- Carries the identification and electrical data of a robot station, on the outside of its cabinet door.
- The door is flat, painted 1.5 mm steel. The free field for the plate is 300 mm wide and 150 high, away from hinges and locks.
- It must hold four lines of text, 4 mm high, the longest about 115 mm. The text is added afterwards.
- The door's sealed skin must not be pierced for it.
- People brush past it and wipe it with household cleaner. It must not rust or have sharp corners.
- 150 a year.

Four 4 mm lines with 3 mm between them take 25 mm of height. A plate of 140 x 36 mm leaves 5.5 mm above and below, and about 12 mm at each end of the longest line.

It is laser-cut from 1 mm aluminium 5052, which lies flat on the door and does not rust, and then anodised against rubbing and cleaning. At 150 a year a laser needs no tool, and a change of size costs only a new drawing.

There are no screw holes: adhesive on the whole back holds the few grams of plate and leaves the door unpierced. The corners have a 2 mm radius, so that they neither scratch a hand nor catch a cloth and start to lift.

The model, in FreeCAD:

```python
"""Nameplate."""

import FreeCAD as App
import Part
from FreeCAD import Vector

NAMEPLATE = (140, 36, 1)

length, width, thickness = NAMEPLATE
plate = Part.makeBox(length, width, thickness, Vector(-length / 2, -width / 2, 0))
corners = [e for e in plate.Edges if e.BoundBox.ZLength > thickness / 2]

result = plate.makeFillet(2, corners)
Part.show(result)
```
